Please design the soft strip that takes the knocks on the left half of a shuttle's end wall when a forklift handles it. Seen from outside, x runs left from the wall's middle and z up from the vehicle's underside.

It lies on flat panels. A steel strip, 130 x 8 x 4, belongs inside it, centred at x = 250, z = 127 and flush with its back. That strip is tapped M4 right through, 50 to each side of its middle, and screws from inside the wall may come 2 mm out of its front.

Below is a push button at x = 159 whose bezel reaches z = 110.5 and stands 2.5 off the panel. Above, a sensor's window starts at z = 140.5. The panel ends near x = 370. Stay within 20 mm of the panel, because it counts toward the vehicle's length. 600 a year, for indoor use.

The strip must meet an obstacle before the button does, and give. I mould it in EPDM, pressed and cured round the steel strip in a two-part mould. The steel is straight-sided and open at the back, so only the bond keeps the rubber on it: before moulding, the steel must be degreased, roughened and coated with a bonding agent for EPDM.

It stands 15 off the panel, 12.5 further than the button, which leaves 11 of rubber in front of the steel. It runs from x = 163 to 335. The top edge is level at z = 134, 6.5 below the sensor's window. The height tapers from 20 at the inner end to 12 at the outer. At the inner end the lower edge is at 114, clear of the button's bezel, and at the steel's far end about 2 of rubber still lies under it.

Two blind holes, 4 across, run 2 past the steel to make room for the screws' tips. M4 screws through the mould's back half form them, hold the steel in place and keep rubber out of its threads; they are unscrewed after curing. The front edges are rounded by 4 and the corners by 5.

The part in build123d (millimetres):

```python
"""Left bumper, seen from outside: x runs right from the wall's middle, so the strip lies at negative x; y is the height over the vehicle's underside, and z points outward from the panel."""

from build123d import *

BUMPER_X, BUMPER_TOP, BUMPER_H, BUMPER_OUT = (163, 335), 134, (20, 12), 15
BUMPER_CORE, BUMPER_CORE_AT, BUMPER_PITCH = (130, 8, 4), (250, 127), 100  # a tapped strip in the rubber
UP = (Align.CENTER, Align.CENTER, Align.MIN)


def outline(points):
    """A sketch through (x, y) or (x, y, corner radius) points."""
    with BuildSketch() as sketch:
        Polygon(*[p[:2] for p in points], align=None)
        for p in points:
            if len(p) > 2 and p[2]:
                fillet(sketch.vertices().sort_by_distance((p[0], p[1], 0))[0], p[2])
    return sketch.sketch


side = -1

with BuildPart() as strip:
    with BuildSketch():
        add(outline([(side * x, z, 5) for x, z in ((BUMPER_X[0], BUMPER_TOP), (BUMPER_X[0], BUMPER_TOP - BUMPER_H[0]), (BUMPER_X[1], BUMPER_TOP - BUMPER_H[1]), (BUMPER_X[1], BUMPER_TOP))]))
    extrude(amount=BUMPER_OUT)
    fillet(strip.edges().group_by(Axis.Z)[-1], 4)
    with Locations((side * BUMPER_CORE_AT[0], BUMPER_CORE_AT[1])):
        Box(*BUMPER_CORE, align=UP, mode=Mode.SUBTRACT)
        with GridLocations(BUMPER_PITCH, 0, 2, 1):
            Cylinder(2, BUMPER_CORE[2] + 2, align=UP, mode=Mode.SUBTRACT)  # room for the screws' tips

result = strip.part
```
